- It limits how far a truck's tiller can swing: 67° each way from straight ahead.
- It sits on the tiller's upright shaft, Ø30 with two flats 24 apart, and must not slip down. It also keeps the shaft from being pulled up and out, by catching under the plate above, whose hole is Ø36.
- Datum: shaft axis; y points to the forks. Two fixed stop pins, Ø12, stand at x ±38, y −14.
- Room along the shaft: 12.5, between a plate above and an encoder's ring below.
- Worst load: someone throws 500 N against the stop at 370 from the axis, 185 N m.
- It comes in from the truck's drive end before the shaft comes down through it, and is then secured from the side.
- Dry, under a cover. 200 a year.

The shaft's flats set the thickness. A torque of 185 N m presses their edges with about 285 MPa over 12 mm of length. At 8 mm it would be 430, more than S355 can stand. So the dog takes 12 of the 12.5 available.

It is a Ø48 hub with a wedge-shaped nose that points to the forks. Each flank leans 23° and passes 8 from the axis. After 67° of swing it lies square across the truck and meets the pin flat, at 38 from the axis, with 4.9 kN. The nose is about 49 wide at its end, and 6 mm radii join it to the hub, so there is no sharp notch.

The hole follows the shaft with 0.1 of play per side. An M6 set screw through the hub bears on one flat and keeps the dog at its height. If someone pulls the tiller up, only this screw's grip holds the shaft in the dog. Tightened with 5 N m it presses with about 4.2 kN, and friction of 0.15 on both flats then holds 1.2 kN, over twice a pull of 500 N. Medium threadlocker keeps it tight through the knocks at the stops.

It is a flat profile, so a laser cuts it whole, bore included. Only the thread is added, and a touch of the file where the bore binds: in 12 mm plate the cut can stray by 0.1 to 0.2, as much as the play. So each bore is tried on a shaft before plating. Zinc plating keeps the bore close to size.

The part in CadQuery (millimetres):

```python
"""Yaw dog. Meets the stop pins, and keeps the shaft from being pulled out."""

import math
import cadquery as cq

TILLER_SHAFT = 30
DOG_T = 12
DOG_R = 24
DOG_NOSE = (16, 48)
SHAFT_FLATS = 24
YAW_RANGE = 67  # degrees each way; the tiller's grips then stay 100 from the posts at the truck's sides, room for a hand (ISO 13854)


def sin(a):
    return math.sin(math.radians(a))


def cos(a):
    return math.cos(math.radians(a))


def both(*half):
    """A symmetric outline from its right half."""
    return [*half, *[(-x, y) for x, y in reversed(half)]]


lean = YAW_RANGE - 90
flank = [
    (DOG_NOSE[0] / 2 * cos(lean) - r * sin(lean), DOG_NOSE[0] / 2 * sin(lean) + r * cos(lean))
    for r in (0, DOG_NOSE[1])
]
nose = cq.Workplane("XY").polyline(both(*flank)).close().extrude(DOG_T).edges("|Z and >Y").fillet(3)

bore = (
    cq.Workplane("XY")
    .circle(TILLER_SHAFT / 2 + 0.1)
    .extrude(DOG_T)
    .intersect(cq.Workplane("XY").box(SHAFT_FLATS + 0.2, 2 * DOG_R, DOG_T, centered=(True, True, False)))
)
pin_hole = cq.Workplane("YZ", origin=(0, 0, DOG_T / 2)).circle(6 / 2).extrude(DOG_R)

dog = (
    cq.Workplane("XY")
    .circle(DOG_R)
    .extrude(DOG_T)
    .union(nose)
    .edges("|Z")
    .edges(cq.selectors.BoxSelector((-DOG_R, 10, -1), (DOG_R, 30, DOG_T + 1)))
    .fillet(6)
    .cut(bore)
    .cut(pin_hole)
)

result = dog
```
